A lopsided battery pack turns inside a glider's hull to bank it. It needs an end plate at each end, 24 a year, preferably identical. Coordinates: y sideways, z up from the turning axis.

- Cells 33.5 mm in diameter at (±18.5, −25.5), (±19.3, −59.4), (±50.9, −34.4) and (±61.4, −2.1). Live buttons, 18 mm wide and 3 high, stand on their ends.
- Cells are changed sideways, with the plates in place; leads leave through the plates.
- Centre bearing bush: 28 mm outside, pressed in.
- M4 spacer rods at (±40.9, −13.3) and (0, −43); weight rod at (0, −73.5).
- Retaining slats, 30 mm wide, lie 75.7 mm from the axis at 108 degrees from the top, on M3 screws.
- A 5 mm stop pin at (26, 0) takes 385 N, 4 mm outside the plate.
- A small circuit board fastens at (±34, −40) and (0, −64).
- Hull ribs pass at radius 82. The pack's weight must stay low.

Live buttons lie within these plates, so they must insulate. I mill them from 10 mm acetal sheet, which also grips the pressed bush.

Each button sits in a groove 18.2 wide and 5 deep that runs out to the rim. The string slides out sideways along it, and 5 mm of plate stays behind. A 14 mm hole behind each button passes the lead.

The outline is a 79 mm radius, cut off flat at z 22. No cell reaches above 15, and material up there would work against the pack's low weight. Two flats on the rim seat the slats, with M3 threads in the edge.

The pattern is symmetrical except for the stop pin's hole, so the same plate, turned round, serves both ends. That hole is 0.03 mm under the pin's size for a press fit. The pin's load presses the acetal with up to 385 / (5 × 10) × (1 + 6 × 9 / 10) = 49 MPa, so the stop is for rare use.

CAD program (FreeCAD, mm):

```python
"""Roll pack plate."""

import math
import FreeCAD as App
import Part
from FreeCAD import Vector

FORE = Vector(1, 0, 0)
SIDES = (1, -1)
LEAD_IN = 0.5
COARSE = {3: 0.5, 4: 0.7, 5: 0.8, 6: 1}  # ISO 261 pitches
CLEAR = {3: 3.4, 4: 4.5, 5: 5.5}  # ISO 273 medium holes
STRING_PITCH = 34
BUTTON = (18, 3)
STRING_BOARD_HOLES = ((-34, 12), (34, 12), (0, -12))
STRING_BOARD_Z = -52
PLATE_R = 79
PACK_PLATE_T = 10
PACK_ROD_R = 43
ROLL_WEIGHT = (0, -73.5)
INNER_CELL_R, OUTER_CELL_R, PAIR_R = 31.5, 62.5, 59
ROLL_PAIRS = ((144, 162), (-144, -162))
ROLL_RIM = (108, -108)
ROLL_RODS = (108, 180, -108)
BUTTON_WAY_DEEP, LEAD_HOLE = 5, 14  # the strings slide out sideways, their buttons in grooves; each rim string locks its neighbours, and a slat locks it
SLAT_R = 75.7
SLAT_TAP = 8.2
ROLL_PLATE_TOP = 22
BUSH_OD = 28
STOP_PIN = (5, 16)
STOP_PIN_R = 26
DOWEL_FIT = 0.03


def clock(r, angle):
    return r * math.sin(math.radians(angle)), r * math.cos(math.radians(angle))


def radial(x, r, angle):
    return Vector(x, *clock(r, angle)), Vector(0, *clock(1, angle))


def on_face(x, points, way=FORE):
    return [(Vector(x, y, z), way) for y, z in points]


def strings(pairs, rim):
    """Middle and heading of each string of cells in a pack."""
    ends = [(Vector(0, *clock(INNER_CELL_R, a)), Vector(0, *clock(OUTER_CELL_R, b))) for a, b in pairs]
    return [((a + b) * 0.5, (b - a).normalize()) for a, b in ends] + [(Vector(0, *clock(PAIR_R, a)), Vector(0, *clock(1, a + 90))) for a in rim]


def ways_out(pairs, rim):
    """The clock angle at which each string leaves its pack, clear of the rods."""
    return [a + (a - b) / 2 for a, b in pairs] + list(rim)


def buttons(places):
    points = [middle + heading * (side * STRING_PITCH / 2) for middle, heading in places for side in SIDES]
    return [(p.y, p.z) for p in points]


ROLL_STRINGS = strings(ROLL_PAIRS, ROLL_RIM)
ROLL_WAYS = ways_out(ROLL_PAIRS, ROLL_RIM)
PACK_BOARD_HOLES = [(y, STRING_BOARD_Z + z) for y, z in STRING_BOARD_HOLES]


def drill(places, d, depth, start=0):
    return [Part.makeCylinder(d / 2, depth - start, point - way * start, way * -1) for point, way in places]


def tap(places, d, depth, pitch=None):
    """A thread at its major diameter, and the run-on of its tap drill."""
    pitch = pitch or COARSE[d]
    return drill(places, d, depth, -LEAD_IN) + drill(places, round(d - pitch, 1), depth + 1.6 * pitch)


def button_way(button, angle, width):
    start = Vector(0, *button)
    way = Vector(0, *clock(1, angle))
    end = start + way * PLATE_R
    side = way.cross(FORE) * (width / 2)
    arc = Part.Arc(start + side, start - way * (width / 2), start - side).toShape()
    sides = Part.makePolygon([start - side, end - side, end + side, start + side])
    return Part.Face(Part.Wire([arc] + sides.Edges)).extrude(FORE * BUTTON_WAY_DEEP)


def button_ways(places, ways):
    """A groove from each button to the rim."""
    return [button_way(button, angle, BUTTON[0] + 0.2) for place, angle in zip(places, ways) for button in buttons([place])]


def slat_holes(angles, x=PACK_PLATE_T / 2, r=SLAT_R):
    return [radial(x, r, angle) for angle in angles]


def slat_flats(angles):
    flat = Part.makeBox(2 * PACK_PLATE_T, PLATE_R, PLATE_R, Vector(-PACK_PLATE_T / 2, -PLATE_R / 2, SLAT_R))
    return [flat.rotated(Vector(0, 0, 0), FORE, -angle) for angle in angles]


def pack_features(shape, places, ways, rods, slats):
    """The cells lie against the face at x = 0."""
    shape = shape.cut(button_ways(places, ways)).removeSplitter()
    shape = shape.cut(slat_flats(slats))
    shape = shape.cut(tap(slat_holes(slats), 3, SLAT_TAP))
    holes = drill(on_face(PACK_PLATE_T, buttons(places)), LEAD_HOLE, PACK_PLATE_T)
    holes += drill(on_face(PACK_PLATE_T, [clock(PACK_ROD_R, a) for a in rods]), CLEAR[4], PACK_PLATE_T)
    holes += drill(on_face(PACK_PLATE_T, PACK_BOARD_HOLES), 3, PACK_PLATE_T)
    return shape.cut(holes)


plate = Part.makeCylinder(PLATE_R, PACK_PLATE_T, Vector(0, 0, 0), FORE)
plate = plate.cut(Part.makeBox(PACK_PLATE_T + 2, 2 * PLATE_R + 2, PLATE_R, Vector(-1, -PLATE_R - 1, ROLL_PLATE_TOP)))
corners = [e for e in plate.Edges if abs(e.CenterOfMass.z - ROLL_PLATE_TOP) < 0.01 and abs(e.Length - PACK_PLATE_T) < 0.01]
plate = plate.makeFillet(10, corners)
plate = plate.cut(Part.makeCylinder(BUSH_OD / 2, PACK_PLATE_T, Vector(0, 0, 0), FORE))
plate = pack_features(plate, ROLL_STRINGS, ROLL_WAYS, ROLL_RODS, ROLL_RIM)
plate = plate.cut(drill(on_face(PACK_PLATE_T, [ROLL_WEIGHT]), CLEAR[4], PACK_PLATE_T))
plate = plate.cut(drill(on_face(PACK_PLATE_T, [(STOP_PIN_R, 0)]), STOP_PIN[0] - DOWEL_FIT, PACK_PLATE_T))

result = plate.removeSplitter()
Part.show(result)
```
